In the slip clutch of a combat robot's disc, a disc spring, 63 mm across, pushes with 7.3 kN toward a bronze friction washer of 70 mm. The part wanted goes between them, spreads the force and turns with the spindle, so that the slipping happens at the washer. The spindle passes through it with a 39.9 mm pilot that rises 3 mm above the washer. An 8 mm wide slot in its side has its floor 16 mm from the axis. The part must follow 2 mm of washer wear. One friction face slips at about 27 N m. A cap leaves a space 72 mm across and 6 mm high. Greased, with occasional heat from slipping; two a year.

The force comes in near a 63 mm circle and has to leave evenly over a 70 mm washer, so a flat steel ring is enough. It is 42CrMo4, 70 mm across and 5 mm thick, laser cut in one go with its driving tab.

The bore is 40.4 mm, loose enough on the 39.9 mm pilot to slide down as the washer wears. A tab 7.6 mm wide reaches in to 16.3 mm from the axis. It has 0.2 mm of play on each side of the slot and 0.3 mm to its floor, so it carries torque but never hangs up.

At 27 N m the tab pushes with 27 / 0.018 = 1.5 kN on about 9.7 mm² of the slot's side, as the pilot rises only 3 mm beside it: some 155 MPa. Hardened and tempered steel bears that without a separate key, and there is no loose piece to lose when the clutch is opened.

The model, in build123d:

```python
"""Pressure plate."""

from build123d import *

PILOT_D = 40
CLUTCH_D = 70
PRESSURE_T = 5
TAB_W = 8
TAB_R = 16
BASE = (Align.CENTER, Align.CENTER, Align.MIN)


def step(d, z0, z1, mode=Mode.ADD):
    with Locations((0, 0, min(z0, z1))):
        Cylinder(d / 2, abs(z1 - z0), align=BASE, mode=mode)


with BuildPart() as plate:
    with BuildSketch():
        Circle(PILOT_D / 2 + 0.2)
        with Locations((TAB_R + 0.3, 0)):
            Rectangle(PILOT_D, TAB_W - 0.4, align=(Align.MIN, Align.CENTER), mode=Mode.SUBTRACT)
    step(CLUTCH_D, 0, PRESSURE_T)
    extrude(amount=PRESSURE_T, mode=Mode.SUBTRACT)

result = plate.part
```
